A vacuum gauge hangs from its chamber by this one tubular piece, which also brings it the gas. Distances run back from the tip of its sealing bead.

- Seals on a metal gasket 11.9 x 5.6 x 0.7 with a bead on a 7.85 circle.
- A nut pushes it forward from a shoulder 4.8 back. The nut's bore is 12.9 ahead of the shoulder and 9.1 behind it, to 7.9 back. Its thread, 12.76 at the crests, must pass over the piece from the rear.
- The nut must slide back 11 mm and find its way home from 0.7 off centre; its back bore opens by 0.5 a side at the shoulder.
- The gauge's body has a 6.4 bore from 18.9 to 38 back, ending in a lip 0.9 thick to which this piece is joined vacuum tight.
- A knock of 30 N acts sideways, 77.6 back.
- Molecular flow of at least 0.2 l/s; baked at 85 °C.
- Yearly need: 5,000.

The seal decides the process. Bead and bore are turned in one chucking, so the bead runs true, and the bead is then polished. The material is 304, which welds to the body.

The bead stands 0.4 proud and 1.6 wide. A 12.65 collar takes the nut's push and still slips through its thread. Behind it an 8.9 neck fits the 9.1 back bore, and the neck's end tapers by 0.3 at 20 degrees to lead the nut home. With the nut's 0.5 and 0.1 of clearance, that takes up 0.9.

The stem is 6.35 outside and 4.6 inside. The knock acts 69.7 from its root, at 7.9 back: 2,090 Nmm over 18.2 mm³ is 115 MPa, about 0.56 of yield for annealed 304. A 0.4 radius eases that corner. The bore passes about 0.27 l/s.

The tube runs the full 38, flush with the body's lip. Its 0.875 wall nearly matches the lip's 0.9, so an edge weld melts both evenly.

The part in build123d (millimetres):

```python
"""Gland."""

from math import radians, tan
from build123d import *

NUT_H = 20.6
NECK_LEAD = 0.3
LEAD_ANGLE = 20
BEAD_Z, BEAD_D, BEAD_H, BEAD_W = 12.7, 7.85, 0.4, 1.6
HEAD_D, HEAD_H, COLLAR_D, COLLAR_H = 11.4, 3.2, 12.65, 4.8
NECK_D, NECK_H = 8.9, NUT_H - BEAD_Z
NECK_LEAD_H = NECK_LEAD / tan(radians(LEAD_ANGLE))
TUBE_D = 6.35
BORE_D = 4.6
ROOT_R = 0.4
GLAND_L = 38  # the tube passes through the base and is welded on the vacuum side

inner, outer = ((BEAD_D - BEAD_W) / 2, BEAD_H), ((BEAD_D + BEAD_W) / 2, BEAD_H)
with BuildPart() as gland:
    with BuildSketch(Plane.XZ) as section:
        with BuildLine():
            ThreePointArc(inner, (BEAD_D / 2, 0), outer)
            Polyline(outer, (HEAD_D / 2, BEAD_H), (HEAD_D / 2, HEAD_H), (COLLAR_D / 2, HEAD_H),
                     (COLLAR_D / 2, COLLAR_H), (NECK_D / 2, COLLAR_H), (NECK_D / 2, NECK_H - NECK_LEAD_H),
                     (NECK_D / 2 - NECK_LEAD, NECK_H), (TUBE_D / 2, NECK_H),
                     (TUBE_D / 2, GLAND_L), (BORE_D / 2, GLAND_L), (BORE_D / 2, BEAD_H), inner)
        make_face()
        fillet(section.vertices().sort_by_distance((TUBE_D / 2, NECK_H))[0], ROOT_R)
    revolve()

result = gland.part
```
